A transformer's core and coils, about 3.2 t by estimate, are lifted together with the tank's cover. They hang on four M20 rods. This part joins a rod to the cover's underside.

- The cover is 12 mm steel with oil below and weather above. It must stay oil tight.
- The rods are at x = -780 and 300, y = ±235 from the cover's middle. A crane lug stands on the cover above each.
- A stiffening rib, 12 mm thick and up to 70 mm deep, is welded across the cover's underside at x = 260. It passes both rods at x = 300.
- When the core is lifted, the heaviest loaded rod pulls with about 9 kN, or 17 kN if only two diagonal rods carry.
- In service a coil spring round the rod, 45 mm outside and 29 mm inside, pushes up against this part with 2 kN. The spring must be 66 mm long when fitted. It stands on a beam whose top is 106 mm below the cover's underside.
- The rod can only be fitted from below.
- Mineral oil, up to 94 °C.
- 800 a year.

A rod through the cover would need a hole and a seal above the oil. A threaded boss welded underneath leaves the cover whole, and the pull goes straight up into the crane lug.

The spring sets the height: 106 - 66 = 40 mm. That also gives the M20 thread two diameters of length. At 17 kN the rod carries 17,000 / 245 = 69 MPa, so a boss of ordinary S235 is ample, and S235 welds well to the cover.

The diameter is 45 mm, the same as the spring's, so its end coil has a seat nearly all the way out. The weld round it is 141 mm long and carries 120 N per mm. At x = 300 the rib is only 11.5 mm from the boss, too near for a welding torch. So those two bosses are welded before the rib goes on, and beside them the rib is welded from its other side only.

It is turned from bar and tapped right through, so the tap has a free way out and no chips stay in a blind hole. Both ends have a 1 mm chamfer. The piece is the same from either end and can't be welded on the wrong way round.

The model, in build123d:

```python
"""Hanger boss. z = 0 is the end that is welded to the cover's underside, and z points down."""

from build123d import *

PLUG_D = 27
FITTING_D = 25
PITCH = {3: 0.5, 5: 0.8, 6: 1, 8: 1.25, 10: 1.5, 12: 1.75, 16: 2, 20: 2.5, FITTING_D: 1.5, PLUG_D: 2, 32: 1.5}
EDGE = 0.5  # chamfer of turned edges where no other is given
HANGER_BOSS = 40
CUT = Mode.SUBTRACT


def boss(d, start, end, mode=Mode.ADD):
    """A cylinder from point to point in the open part."""
    way = Vector(end) - Vector(start)
    with Locations(Plane(start, z_dir=way).location):
        Cylinder(d / 2, way.length, align=(Align.CENTER, Align.CENTER, Align.MIN), mode=mode)


def drill(d, start, end):
    boss(d, start, end, CUT)


def tap_drill(d):
    return {8: 6.8, 12: 10.2}.get(d, d - PITCH[d])


def tapped_hole(d, start, end, spare=3):
    """A thread in the open part; its core hole goes that many pitches further, which here is out through the far end."""
    drill(d, start, end)
    drill(tap_drill(d), start, Vector(end) + (Vector(end) - Vector(start)).normalized() * spare * PITCH[d])


def outline(*points, mode=Mode.ADD):
    """A polygon in the open sketch."""
    area = sum(a[0] * b[1] - b[0] * a[1] for a, b in zip(points, points[1:] + points[:1]))
    Polygon(*(points if area > 0 else points[::-1]), align=None, mode=mode)


def near(sketch, *points):
    return [sketch.vertices().sort_by_distance((*p, 0))[0] for p in points]


def turned(z, *steps, bore=(), edge=EDGE, lead=None):
    """A stepped round along Z in the open part, from z upward; each step is a diameter and the height at which it ends.
    It can have a stepped bore, and its edges are chamfered; lead is the chamfer of the two ends."""
    def line(steps):
        points = [(0, z)]
        for d, top in steps:
            points += [(d / 2, points[-1][1]), (d / 2, top)]
        return points[1:]

    outside, inside = line(steps), line(bore or [(0, steps[-1][1])])
    shoulders = [max(a, b) for a, b in zip(outside[1::2], outside[2::2]) if abs(a[0] - b[0]) > 3 * edge]
    mouths = [p for p in (inside[0], inside[-1]) if p[0]]
    with BuildSketch(Plane.XZ) as section:
        outline(*outside, *inside[::-1])
        chamfer(near(section, outside[0], outside[-1]), lead or edge)
        if shoulders + mouths:
            chamfer(near(section, *shoulders, *mouths), edge)
    revolve(section.sketch, Axis.Z)


d = 45
height = HANGER_BOSS
thread = 20
depth = HANGER_BOSS

with BuildPart() as part:
    turned(0, (d, height), lead=1)
    tapped_hole(thread, (0, 0, height), (0, 0, height - depth))

result = part.part
```
